The front room of an outdoor generator's skid holds a hot silencer under a roof opening of 0.8 m², and needs a bottom that sheds the rain, up to 100 mm an hour. Measured from the inner face of the front cross-member, the floor reaches 711 mm back to the edge of a 3 mm steel tank lid, whose top it continues; the steel rail webs on either side are 1,310 mm apart. A dam 117 mm high, welded across the lid from web to web 4 mm behind that edge, keeps the rain off the rest of the lid. A bearer that carries the silencer between the webs stands across the floor from 241 to 441 mm, with two water passages at floor level, 327 mm either side of the middle. 200 are needed a year.

The bearer passes the silencer's weight to the webs, so this floor only has to close the room and drain it. It is one flat S235 sheet, laser-cut to 1,310 x 711 mm, welded in and painted with the skid. At 3 mm it matches the tank lid, so the butt seam joins equal edges.

Three 20 mm drains lie 60 mm behind the front member, at the middle and 550 mm to each side. Water then finds a hole whichever side stands lower, and rain from behind the bearer reaches them through its passages. The worst rain brings 0.8 m² x 100 mm/h = 80 L/h, about 1.3 L/min. One hole under 10 mm of water passes about 5 L/min, so two may block.

CAD program (FreeCAD, mm):

```python
"""Front floor."""

import FreeCAD as App
import Part
from FreeCAD import Vector

HALF_L = 1885
WEB_X = 655
SKID_T = 4
TANK_T = 3
POST_Y = 85
POST_W = 200
DOOR_W = 690
BLANK_W = 465
POST_Y0 = POST_Y - POST_W / 2
BAY_Y0 = POST_Y0 - DOOR_W
SEAM_Y = BAY_Y0 - BLANK_W

part = Part.makeBox(2 * WEB_X, HALF_L - SKID_T + SEAM_Y, TANK_T, Vector(-WEB_X, 0, -TANK_T))
drains = [Part.makeCylinder(20 / 2, TANK_T, Vector(x, 60, -TANK_T)) for x in (-550, 0, 550)]  # rain drains
part = part.cut(drains)

result = part
Part.show(result)
```
